At the rear end of a battery pack, one block 65 mm wide has to be kept from moving backward, although its length varies by a millimetre or so. The block is lowered from above and must end up pressed against a foam pad at its far end; its rear face is nominally at y 354.5, and two M4 studs rise from the floor (z 6) at x ±16, y 368.5, with free room back to y 385 (x from the centre plane, y from the pack's face, z from the table, all in mm). In transport at 3 g the block and its pad push rearward with 107 N, possibly at the highest point where the block touches the stop. 3,000 a year, for indoor use.

An angle on the two studs is enough, if it can be set and leads the block in. It is laser cut from galvanised sheet and bent twice.

Two slots of 9 x 4.5 mm let the stop move 2.5 mm either way on the studs, which covers the block's length. The face is 60 mm wide and 20 mm high. Above it, a flare 10 mm long leans back by 25 degrees, so the block wedges itself against its pad as it comes down.

The thickness follows from the push. At the top of the face, 107 N acts 19 mm above the middle of the foot's sheet, which gives 2,030 N mm. At the slots, 51 mm of width remain. In 2 mm sheet that is a section modulus of 34 mm³ and a stress of 60 MPa, less than half of what the steel bears before it yields.

The foot is 25 mm deep and ends at y 379.5, within the room.

The model, in CadQuery:

```python
"""Rear stop. Slotted angle, set to the rear block's length.

The origin lies on the floor, under the middle of the stop's face: x 0, y 354.5, z 6 in the pack.
"""

from math import cos, radians, sin, tan
import cadquery as cq

CORNER_R = 3  # free corners that hands and leads meet
CLEAR = {3: 3.4, 4: 4.5, 5: 5.5}  # ISO 273 medium
STOP_T, STOP_R, STOP_H = 2, 2, 20  # sheet, inside radius of its bends, and how high the face reaches over the floor
FLARE_L, FLARE_ANGLE = 10, 25  # the top leans away, and wedges the block against its pad as it is lowered
STOP_W, STOP_FOOT = 60, 25  # the rear stop
STOP_STUD_X = 16
STOP_STUD_IN = 14
STOP_SLOT = 9
SIDES = (-1, 1)


def flared_angle(width, high, foot):
    """A block's stop: its face stands at y = 0, its foot and its flared top point to +y."""
    lean = radians(FLARE_ANGLE)
    tip = (FLARE_L * sin(lean), high + FLARE_L * cos(lean))
    section = [
        tip,
        (0, high),
        (0, 0),
        (foot, 0),
        (foot, STOP_T),
        (STOP_T, STOP_T),
        (STOP_T, high - STOP_T * tan(lean / 2)),
        (tip[0] + STOP_T * cos(lean), tip[1] - STOP_T * sin(lean)),
    ]
    angle = cq.Workplane("YZ").workplane(offset=-width / 2).polyline(section).close().extrude(width)

    # the bends, inside and outside
    angle = angle.edges("|X").filter(lambda edge: abs(edge.Center().y - STOP_T) < 0.01).fillet(STOP_R)
    angle = angle.edges("|X and <Y").fillet(STOP_R + STOP_T)

    # the free corners of the flare and the foot
    angle = angle.faces(">Z").edges("not |X").fillet(CORNER_R)
    return angle.faces(">Y").edges("|Z").fillet(CORNER_R)


slots = (
    cq.Workplane("XY")
    .pushPoints([(s * STOP_STUD_X, STOP_STUD_IN) for s in SIDES])
    .slot2D(STOP_SLOT, CLEAR[4], 90)
    .extrude(STOP_T)
)
stop = flared_angle(STOP_W, STOP_H, STOP_FOOT).cut(slots)

result = stop
```
